Four electric leads have to get from one side of a vacuum tank to the other. Two are 2.4 mm thick and two are 3 mm. The tank fills the full width of the machine's body, so they can't go round it.

The tank's two end plates are 3.04 mm steel, with their outer faces 97 mm apart. The leads cross both on one straight line. The tank is at up to -80 kPa and must stay airtight, while the leads stay at outside pressure and can be pulled and replaced. At each end a rubber bush with a 13 mm opening protects them. It plugs 8 mm deep into a 16 mm bore. Some water collects in the tank. 150 a year are needed.

A plain tube welded into both plates keeps the leads outside the vacuum, so no cable gland has to seal. New leads can be drawn through at any time.

I saw it from S235 tube, 20 mm outside with a 2 mm wall, which gives the 16 mm bore for the bushes. The pressure hardly loads it: 0.08 x 10 / 2 is 0.4 MPa. The wall is there for the welds.

The length is 97 + 2 x 6 = 109 mm. The 6 mm at each end stands clear of the plate and gives room for a seal weld all round. The tube has no other features. Before welding it only needs deburring, inside above all, where the leads are drawn past.

Left bare, it would rust in the tank's water, and one pinhole would let air into the vacuum. So it is welded in bare and then zinc-coated together with the body. After that the tank is lined with epoxy, which must also cover the outside of the tube and its welds.

The model, in build123d:

```python
"""Conduit. Takes the four leads through the vacuum tank."""

from build123d import *

TANK_LEFT = -2
TANK_RIGHT = 95
CONDUIT_D = 20
CONDUIT_WALL = 2
CONDUIT_OUT = 6
CONDUIT_L = TANK_RIGHT - TANK_LEFT + 2 * CONDUIT_OUT


def ring(outer, inner, z=0):
    with BuildSketch(Plane.XY.offset(z)) as sketch:
        Circle(outer / 2)
        if inner:
            Circle(inner / 2, mode=Mode.SUBTRACT)
    return sketch.sketch


with BuildPart() as tube:
    extrude(ring(CONDUIT_D, CONDUIT_D - 2 * CONDUIT_WALL), CONDUIT_L)

result = tube.part
```
